Datum for this one is the servo motor's mounting face, z = 0, with z pointing into the gearbox. The part centres the motor on the gearbox's input and carries it.

The motor has a Ø70 pilot 3 mm high and four M6 bolts on Ø90 at 45°. The gearbox's face lies at z = 25. From it a Ø56 foot projects down to z = 21, and M5 threads 11.3 mm deep sit on Ø81 at −25° and every 90° on.

In between, a Ø46 clamping collar turns at z = 7.2 to 20.2; its screw sweeps a radius of 25 mm. That screw, M6 with a Ø10 head, lies parallel to x at y = 15.5, z = 13.7, and must be reached and removed from the +x side with the motor in place.

Stay within 100 mm square. The joint passes 32 N·m, plus the gears' losses. Annual need: 1,200.

A 90 mm square of aluminium 6061-T6 plate, 25 mm thick, is milled, bored and black anodised. The motor's Ø70 recess and the Ø56 bore for the gearbox's foot are cut in one set-up, because any offset between them bends the motor shaft at every turn. The recess is 5 mm deep, so the pilot cannot bottom. The Ø56 bore also gives the collar's screw 3 mm of air.

Four M5 × 16 screws go up from the motor side, in Ø9 counterbores that end at z = 19. They grip 10 mm of thread. At 6 kN each they hold 4 × 6 × 0.12 × 40.5 = 117 N·m by friction. The motor's bolts get M6 threads 12 mm deep.

A Ø13 hole from the +x side lets the Ø10 screw head pass. Only 1 mm remains between this hole and the recess floor, and 1 mm between the counterbores and the recess wall.

CAD program (build123d, mm):

```python
"""Motor adapter."""

from math import cos, dist, radians, sin, tan
from build123d import *

FRAME = 90
CORNER_D = 119
HALF = FRAME / 2
ADAPTER_H = 25
EDGE = 0.5
G6 = 0.01
NECK_PILOT = 56
SCREW_ANGLE = 25
M5_CLEAR = 5.5
M5_HEAD = 9
PITCH = {5: 0.8, 6: 1}
TAP_ROOM = 2.5
DRILL_POINT = 140
LONG_TAP = 12
RECESS_D = 70 + G6
RECESS_H = 5
MOTOR_PCD = 90
ADAPTER_PCD, ADAPTER_SEAT = 81, 19
ACCESS_D, ACCESS_Y = 13, 15
UP = (Align.CENTER, Align.CENTER, Align.MIN)


def polar(r, angle):
    return r * cos(angle), r * sin(angle)


def four(pcd, *starts):
    """Places on a bolt circle, every 90 degrees from each start."""
    return [polar(pcd / 2, radians(start + 90 * k)) for k in range(4) for start in starts]


ADAPTER_SCREWS = four(ADAPTER_PCD, -SCREW_ANGLE)
MOTOR_HOLES = four(MOTOR_PCD, 45)


def contour(*corners):
    """Half section of a turned piece, up the outside and down the inside: (diameter, z[, chamfer])."""
    points = []
    for k, (d, z, *size) in enumerate(corners):
        if not size:
            points.append((d, z))
            continue
        for d2, z2, *_ in (corners[k - 1], corners[(k + 1) % len(corners)]):
            share = size[0] / dist((d / 2, z), (d2 / 2, z2))
            points.append((d + (d2 - d) * share, z + (z2 - z) * share))
    return points


def half_section(points):
    with BuildSketch(Plane.XZ) as sketch:
        with BuildLine():
            Polyline([(d / 2, z) for d, z in points], close=True)
        make_face()
    return sketch.sketch


def drilled(d, depth):
    """A blind hole under z = 0, with the drill's point."""
    with BuildPart() as hole:
        revolve(half_section([(0, -depth - d / 2 / tan(radians(DRILL_POINT / 2))), (d, -depth), (d, 0), (0, 0)]))
    return hole.part


def tapped(d, depth):
    with BuildPart() as hole:
        add(drilled(d - PITCH[d], depth + TAP_ROOM))
        Cylinder(d / 2, depth, rotation=(180, 0, 0), align=UP)
    return hole.part


with BuildPart() as adapter:
    revolve(half_section(contour((CORNER_D, 0), (CORNER_D, ADAPTER_H), (NECK_PILOT, ADAPTER_H, EDGE),
                                 (NECK_PILOT, RECESS_H), (RECESS_D, RECESS_H), (RECESS_D, 0, EDGE))))
    Box(FRAME, FRAME, FRAME, mode=Mode.INTERSECT)
    with Locations(ADAPTER_SCREWS):
        Hole(M5_CLEAR / 2)
        Cylinder(M5_HEAD / 2, ADAPTER_SEAT, align=UP, mode=Mode.SUBTRACT)
    with Locations(MOTOR_HOLES):
        add(tapped(6, LONG_TAP), rotation=(180, 0, 0), mode=Mode.SUBTRACT)
    with Locations(Location((HALF, ACCESS_Y, ADAPTER_H / 2), (0, 90, 0))):  # the key reaches the clamp screw here
        CounterSinkHole(ACCESS_D / 2, ACCESS_D / 2 + EDGE, HALF, 90)

result = adapter.part
```
